Units of a modular welding table are joined end to end, or side by side with a tube between. This part ends a 60 x 60 x 4 square tube and makes the joint.

- Datum: the tube's axis.
- It must bolt to its own copy, and to a side flange with four upright slots, 11 wide and 23 high, at 48 to each side and 22 above and below.
- Bolts are M10 with flanged heads 22.3 mm in diameter, set from the tube's side.
- Slats pass 78 above the axis.
- If one leg is left off the floor, its 3.5 kN crosses the joint and tips it in the upright plane.
- The joint faces should conduct welding current.
- 1,800 a year, for a shop without press tools.

A flat plate does all of this. It is laser-cut from 10 mm S235 and welded to the tube.

Four 11 mm holes match the side flange's slots. At only 22 above and below the axis they have little lever against tipping. Where two of these flanges meet, two more bolts therefore sit on the upright centre line, 48 above and below. At 48 a bolt head's edge is 36.9 from the axis, which leaves 6.9 beside the tube for the weld.

The outline is 130 x 130 with its corners cut away, and its top stays 13 under the slats. A 52 mm square window continues the tube's bore, so the hollow is vented for coating. The joint face is masked from the powder and stays bare for the current.

The model, in build123d:

```python
"""End flange."""

from build123d import *

CLEAR_M10 = 11
TUBE = 60
TUBE_RADIUS = 8
WALL = 4
PLATE = 10
FLANGE_WIDTH = 130
FLANGE_SIDE = 68
FLANGE_RADIUS = 8
END_FLANGE_HEIGHT = 130
END_FLANGE_FLAT = 26
FLANGE_BOLT_FAR = 48
FLANGE_BOLT_NEAR = 22
BORE = TUBE - 2 * WALL
SIDE_BOLTS = [(s * FLANGE_BOLT_FAR, t * FLANGE_BOLT_NEAR) for s in (-1, 1) for t in (-1, 1)]
PEAK_BOLTS = [(0, FLANGE_BOLT_FAR), (0, -FLANGE_BOLT_FAR)]


def flange_blank(height, flat):
    """Eight-sided outline with a window as wide as the tube's bore."""
    quarter = [(FLANGE_WIDTH / 2, FLANGE_SIDE / 2), (flat / 2, height / 2)]
    half = quarter + [(-x, y) for x, y in reversed(quarter)]
    with BuildSketch() as blank:
        Polygon(half + [(-x, -y) for x, y in half], align=None)
        fillet(blank.vertices(), FLANGE_RADIUS)
        RectangleRounded(BORE, BORE, TUBE_RADIUS - WALL, mode=Mode.SUBTRACT)
    return blank.sketch


with BuildPart() as flange:
    extrude(flange_blank(END_FLANGE_HEIGHT, END_FLANGE_FLAT), PLATE)
    with Locations(SIDE_BOLTS + PEAK_BOLTS):
        Hole(CLEAR_M10 / 2)

result = flange.part
```
